Three posts hold a brake's fixed plate and its electromagnet apart, and guide a moving steel plate that slides between them. Taking the fixed plate's face as zero, the space holds a 2.4 mm friction disc and the 3.8 mm moving plate and must leave a running gap of 0.1 mm, kept between 0.06 and 0.14 mm although disc and plate each vary by 0.01 mm; the magnet has a seat for each post, 4.4 mm across and 3.3 mm deep with a 0.3 mm chamfer at its mouth, and an M2.5 screw clamps through it. Springs in the magnet press the moving plate and the disc against the fixed plate with 263 N, and so push magnet and fixed plate apart. The moving plate's notches are 6.2 mm wide and push each post sideways with up to 31 N; the air is dry, and 9,000 are needed a year.

The post's length is the brake's only gap setting: 2.4 + 3.8 + 0.1 = 6.3 mm from end face to shoulder. Disc and plate use 0.02 mm of the 0.04 mm allowed either way, which leaves 0.02 mm for the post. Turning holds that when the end is faced to length from the shoulder.

The foot is 4.34 mm across and 3 mm long. It locates in the seat with 0.06 mm of play and stops 0.3 mm short of the bottom, and the seat's chamfer clears the small radius that the tool leaves under the shoulder, so the shoulder always bears. The screw passes through a 2.7 mm bore, and its clamp carries the side push into the fixed plate by friction; at 0.15 that takes 31 / 0.15 = 207 N. The springs take 263 / 3 = 88 N off the clamp of each post, so each screw must be tightened to at least 207 + 88 = 295 N.

The guide diameter of 6 mm gives the notches 0.2 mm of play. I choose stainless 303 because it turns well, needs no plating that would change the length, and is hardly magnetic: a plain steel post standing on the pole would draw the moving plate sideways.

CAD program (CadQuery, mm):

```python
"""Spacer post. z = 0 lies against the fixed plate; the shoulder stands on the pole face, and the foot in its seat."""

import cadquery as cq

LEAD_IN = 0.3
PLATE_T = 3.8
CORE_T = 1
LINING_T = 0.7
DISC_T = CORE_T + 2 * LINING_T  # ground parallel after bonding, within 0.01
BRAKE_GAP = 0.1  # 0.06 to 0.14 with any disc, armature and posts; the disc is changed at 0.22
POST_D = 6
POST_BORE = 2.7
POST_SEAT_D = 4.4
POST_FOOT_L = 3
POST_L, POST_FOOT_D = DISC_T + PLATE_T + BRAKE_GAP, POST_SEAT_D - 0.06

bore, rim, foot, end = POST_BORE / 2, POST_D / 2, POST_FOOT_D / 2, POST_L + POST_FOOT_L
post = (
    cq.Workplane("XZ")
    .polyline([(bore, 0), (rim - LEAD_IN, 0), (rim, LEAD_IN), (rim, POST_L), (foot, POST_L), (foot, end - LEAD_IN),
               (foot - LEAD_IN, end), (bore, end)])
    .close()
    .revolve(360, (0, 0, 0), (0, 1, 0))
)

result = post
```
